- The tilting body of a hollow robot wrist. It also houses the gears that roll the tool.
- Datum: tilt axis y crosses roll axis x, which points to the tool.
- It swings between cheeks 128 mm apart.
- Tilt drive: 40 mm output, face at y = −55 mm, six M5 on 27 mm. Opposite: a journal with a 38 mm pilot, face at y = 59 mm, four M4 on 49 mm. A shaft with a mitre gear comes in through it.
- Second shaft: parallel to x at y = 38 mm, bearings 26 × 8 mm from x = 22 and 45 mm, 26-tooth pinion.
- Roll gear unit: 110 mm flange, seat at x = 74 mm, M4 on 100 mm.
- A 20 mm cable runs along x and must stay out of the grease.
- Round the cable: a 28 mm tube that turns with the tool, and on it a lip seal, 40 mm outside and 5 mm wide, from x = 47 mm. Behind the seal sits a loose bell mouth, 38 mm back to x = 44 mm and 35 mm behind that.
- Front cover: face at x = 104 mm, four M4 at y = ±38, z = −50 mm and y = ±34, z = 56 mm.
- Zero pin for the tilt: 4 mm, through the cheek on the −y side at x = 50, z = 18 mm.
- Tool load 6 kg; 300 a year.

Ears, gear rooms and a cable slot in one light piece: sand cast A356 with one core, then bored in a few settings so that the axes meet truly.

The body is 124 mm wide, 2 mm clear of each cheek. Its ears have faces at y = ±59 mm and are 12 mm thick. The slot between them lets the cable in from behind.

The mitre gears get a closed case inside that slot, 48 mm outside round a 38 mm bore. It ends at y = 19 mm, where a bought cap shuts the bore, and so stays 9 mm from a centred cable. The second shaft's rear bearing sits in a 36 mm boss, and its front one in the solid body ahead of the slot.

The 110 mm seat leaves about 7 mm of wall at the sides. Of eight places for the flange screws only seven are used. The eighth, at y = 50 mm, would break into the pinion's bore. Four small plugged ports let both gear rooms be filled and vented.

The model, in CadQuery:

```python
"""Wrist body."""

import math

import cadquery as cq

PITCH = {3: 0.5, 4: 0.7, 5: 0.8, 6: 1.0, 8: 1.25, 10: 1.5, 12: 1.75, 14: 2.0, 16: 2.0}  # ISO 261
CLEAR = {3: 3.4, 4: 4.5, 5: 5.5, 6: 6.6, 8: 9, 10: 11, 12: 13.5, 14: 15.5, 16: 18}  # ISO 273
LEAD_IN = 0.5
STOCK = 3
DRILL_POINT = 140
BOND = 0.02

LIP_SEAL_W = 5
J5_OUTPUT = 40
J5_OUTPUT_Y = -55
TRUNNION_PILOT = 38
PINION_BEARING = (10, 26, 8)
MITRE_BACK = 22
J6_TEETH = (50, 26)
J6_GEAR_S = 55
J6_SHAFT_Y = sum(J6_TEETH) / 2
J6_FLANGE = 110
J6_RING = 85
J6_FLANGE_S = (74, 92)
J6_SEAL = 40
BELL_SEAT = (35, 38)
BELL_BOSS = (46, 37)
MITRE_CASE_D = 48
MITRE_CASE_Y = 19
WRIST_PLUG = 6
WRIST_HALF = 62
EAR_OUT = 59
EAR_IN = 47
WRIST_SLOT_END = 44
WRIST_END = 104
WRIST_DRAFT = 3.5
# (x, z0, z1, n above, n below); n: 2 an ellipse, 3 full, 6 nearly square
WRIST_ROWS = [
    (-42, -42, 42, 8, 8),
    (14, -45, 45, 8, 8),
    (48, -62, 60, 5, 6),
    (76, -66, 75, 2.8, 4),
    (WRIST_END + STOCK, -66, 75, 2.8, 4),
]
J5_MARK = (50, 18)
J6_SEAL_S = J6_GEAR_S - 3 - LIP_SEAL_W


def turned(places, profile):
    """A round tool from (radius, height) points at each of the places."""
    tool = cq.Workplane("XZ").polyline(profile).close().revolve(360, (0, 0), (0, 1)).val()
    return places.eachpoint(lambda loc: tool.moved(loc), True)


def drill(places, d, depth, tap=False, blind=False):
    """Holes. Threads stand at their major diameter, and a blind one has three pitches of core hole under it."""
    r = d / 2
    profile = [(0, 0.5), (r, 0.5)]
    if not blind:
        profile += [(r, -depth - 1), (0, -depth - 1)]
    else:
        profile.append((r, -depth))
        core, deep = r, depth
        if tap:
            core, deep = (d - PITCH[d]) / 2, depth + 3 * PITCH[d]
            profile += [(core, -depth), (core, -deep)]
        profile.append((0, -deep - core / math.tan(math.radians(DRILL_POINT / 2))))
    return turned(places, profile)


def tapped(places, d, depth):
    return drill(places, d, depth, tap=True, blind=True)


def grease_port(place, d, depth):
    """The thread for a sunk plug, and the way on from it into a grease room."""
    return tapped(place, d, 1.5 * d + 1).union(drill(place, d - 2 * PITCH[d], depth))


def bore(place, steps=(), face=0, over=STOCK + 1):
    """A stepped bore (d, depth) with a lead-in, in a round facing of diameter face that clears the metal up to over."""
    if face:
        profile = [(0, over), (face / 2, over), (face / 2, 0)]
    else:
        profile = [(0, over), (steps[0][0] / 2 + LEAD_IN, over)]
    top = 0
    for d, depth in steps:
        profile += [(d / 2, -top)] if top else [(d / 2 + LEAD_IN, 0), (d / 2, -LEAD_IN)]
        profile.append((d / 2, -depth))
        top = depth
    return turned(place, [*profile, (0, -top)])


def section(x, z0, z1, above, below):
    """The outline across X at x: z0 to z1 high. Both halves lean in from the middle by the draft."""
    edges = []
    for high, power in ((z1, above), (z0, below)):
        lean = min(math.tan(math.radians(WRIST_DRAFT)) * abs(high), 0.6 * WRIST_HALF)
        fine = []
        for k in range(401):
            t = k * math.pi / 400
            rise = abs(math.sin(t)) ** (2 / power) if 0 < k < 400 else 0
            across = math.copysign(abs(math.cos(t)) ** (2 / power), math.cos(t))
            fine.append(cq.Vector(x, (WRIST_HALF - lean * rise) * across, high * rise))
        run = [0]
        for a, b in zip(fine, fine[1:]):
            run.append(run[-1] + (b - a).Length)
        points = [fine[0]]
        for k in range(1, 12):
            s = run[-1] * k / 12
            i = sum(length <= s for length in run) - 1
            points.append(fine[i] + (fine[i + 1] - fine[i]) * ((s - run[i]) / (run[i + 1] - run[i])))
        points.append(fine[-1])
        ways = [cq.Vector(0, -lean, way * high).normalized() * (run[-1] / 12) for way in (1, -1)]
        edges.append(cq.Edge.makeSpline(points, tangents=ways, parameters=list(range(13)), scale=False))
    return cq.Wire.assembleEdges(edges)


def rounded(row, depth):
    """Rows that close the end over depth: a barrel about y."""
    x, z0, z1, above, below = row
    return [
        (x + depth * (1 - math.sqrt(1 - f * f)), z0 * f, z1 * f, above, below)
        for f in (0.12, 0.2, 0.3, 0.4, 0.5, 0.6, 0.7, 0.8, 0.87, 0.93, 0.97, 0.99, 1)
    ]


def even(rows):
    """Rows at even steps, on curves that pass through the given ones and never overshoot them: a loft through uneven sections bulges."""
    steps = [math.hypot(b[0] - a[0], max(abs(b[1] - a[1]), abs(b[2] - a[2]))) for a, b in zip(rows, rows[1:])]
    rates = [[(v - u) / h for u, v in zip(a, b)] for a, b, h in zip(rows, rows[1:], steps)]
    slopes = [
        rates[0],
        *([2 * p * q / (p + q) if p * q > 0 else 0 for p, q in zip(a, b)] for a, b in zip(rates, rates[1:])),
        rates[-1],
    ]
    out, count = [], min(max(round(sum(steps) / 15), 20), 40)
    for i in range(count):
        s, k = i * sum(steps) / (count - 1), 0
        while k < len(steps) - 1 and s > steps[k]:
            s, k = s - steps[k], k + 1
        t, h = s / steps[k], steps[k]
        out.append([
            (1 + 2 * t) * (1 - t) ** 2 * a + t * (1 - t) ** 2 * h * p + t * t * (3 - 2 * t) * b + t * t * (t - 1) * h * q
            for a, b, p, q in zip(rows[k], rows[k + 1], slopes[k], slopes[k + 1])
        ])
    return out


def wrist_skin():
    rows = even(rounded(WRIST_ROWS[0], WRIST_ROWS[0][2]) + WRIST_ROWS[1:])
    return cq.Workplane(obj=cq.Solid.makeLoft([section(*row) for row in rows]))


def rod(plane, origin, d, length):
    return cq.Workplane(plane, origin=origin).circle(d / 2).extrude(length)


def wrist_room():
    """The cable slot between the ears, which leaves the mitre gears their case and the pinion shaft and the bell mouth their bosses, and the cored J6 bore."""
    core_start, core_step = BELL_BOSS[1] - 5, J6_FLANGE_S[0] + STOCK
    return (
        cq.Workplane("XY", origin=(-60, 0, 0))
        .box(WRIST_SLOT_END + 60, 2 * EAR_IN, 180, centered=(False, True, True))
        .edges("|Z")
        .fillet(8)
        .cut(rod("YZ", (0, J6_SHAFT_Y, 0), PINION_BEARING[1] + 10, WRIST_SLOT_END + 1))
        .cut(rod("ZX", (0, MITRE_CASE_Y, 0), MITRE_CASE_D, EAR_IN + 1 - MITRE_CASE_Y))
        .cut(rod("YZ", (BELL_BOSS[1], 0, 0), BELL_BOSS[0], WRIST_SLOT_END + 1 - BELL_BOSS[1]))
        .union(rod("YZ", (core_start, 0, 0), BELL_SEAT[0] - 2 * STOCK, core_step - core_start))
        .union(rod("YZ", (core_step, 0, 0), J6_FLANGE - 2 * STOCK, WRIST_END + 25 - core_step))
    )


end_face = cq.Workplane("YZ", origin=(WRIST_END, 0, 0))
wrist = wrist_skin().cut(wrist_room()).cut(end_face.rect(200, 200).extrude(STOCK + 10))

# J5 output and trunnion seats in the ears
j5_seat = cq.Workplane("XZ", origin=(0, -EAR_OUT, 0))
j5_output = cq.Workplane("XZ", origin=(0, J5_OUTPUT_Y, 0))
j5_spot = cq.Workplane("ZX", origin=(0, -EAR_IN - 2, 0))
trunnion_seat = cq.Workplane("ZX", origin=(0, EAR_OUT, 0))
wrist = (
    wrist.cut(bore(j5_seat, ((J5_OUTPUT, EAR_OUT + J5_OUTPUT_Y),), 84))
    .cut(bore(j5_spot, face=TRUNNION_PILOT - 1))
    .cut(bore(trunnion_seat, ((TRUNNION_PILOT, EAR_OUT - MITRE_CASE_Y),), 84))
    .cut(drill(j5_output.polarArray(27 / 2, 0, 360, 6), CLEAR[5], -J5_OUTPUT_Y - EAR_IN - 2))
    .cut(tapped(trunnion_seat.polarArray(49 / 2, 45, 360, 4), 4, 8))
)

# J6 and pinion seats
j6_steps = (
    (J6_FLANGE, WRIST_END - J6_FLANGE_S[0]),
    (J6_RING - 5, WRIST_END - J6_GEAR_S + 3),
    (J6_SEAL, WRIST_END - J6_SEAL_S),
    (BELL_SEAT[1], WRIST_END - WRIST_SLOT_END),
    (BELL_SEAT[0], WRIST_END - BELL_BOSS[1] + 1),
)
pinion_steps = (
    (J6_TEETH[1] + 4, WRIST_END - J6_GEAR_S + 2),
    (PINION_BEARING[1] + BOND, WRIST_END - MITRE_BACK),
    (23, WRIST_END - 8),
)
j6_flange = cq.Workplane("YZ", origin=(J6_FLANGE_S[0], 0, 0))
wrist = (
    wrist.cut(bore(end_face, j6_steps))
    .cut(bore(cq.Workplane("YZ", origin=(WRIST_END, J6_SHAFT_Y, 0)), pinion_steps))
    .cut(tapped(j6_flange.polarArray(50, 45, 270, 7), 4, 10))
    .cut(tapped(end_face.pushPoints([(-38, -50), (38, -50), (-34, 56), (34, 56)]), 4, 9))
)

# the zero pin's hole; the pin holds the wrist straight
mark = cq.Workplane("XZ", origin=(J5_MARK[0], -WRIST_HALF, J5_MARK[1]))
wrist = wrist.cut(drill(mark, 4, 10, blind=True))

spare = cq.Workplane("XZ", origin=(88, -54, -46))
wrist = wrist.cut(bore(spare, face=6)).cut(tapped(spare, 4, 8))

for plane, at, depth in (
    ("XZ", (J6_GEAR_S + 10, -WRIST_HALF, 8), 25),
    ("ZX", (J6_GEAR_S + 10, WRIST_HALF, -8), 14),
    ("YX", (0, EAR_IN + 5, -41), 23),
    ("XY", (0, EAR_IN + 5, 41), 23),
):
    wrist = wrist.cut(grease_port(cq.Workplane(plane, origin=at), WRIST_PLUG, depth))

result = wrist
```
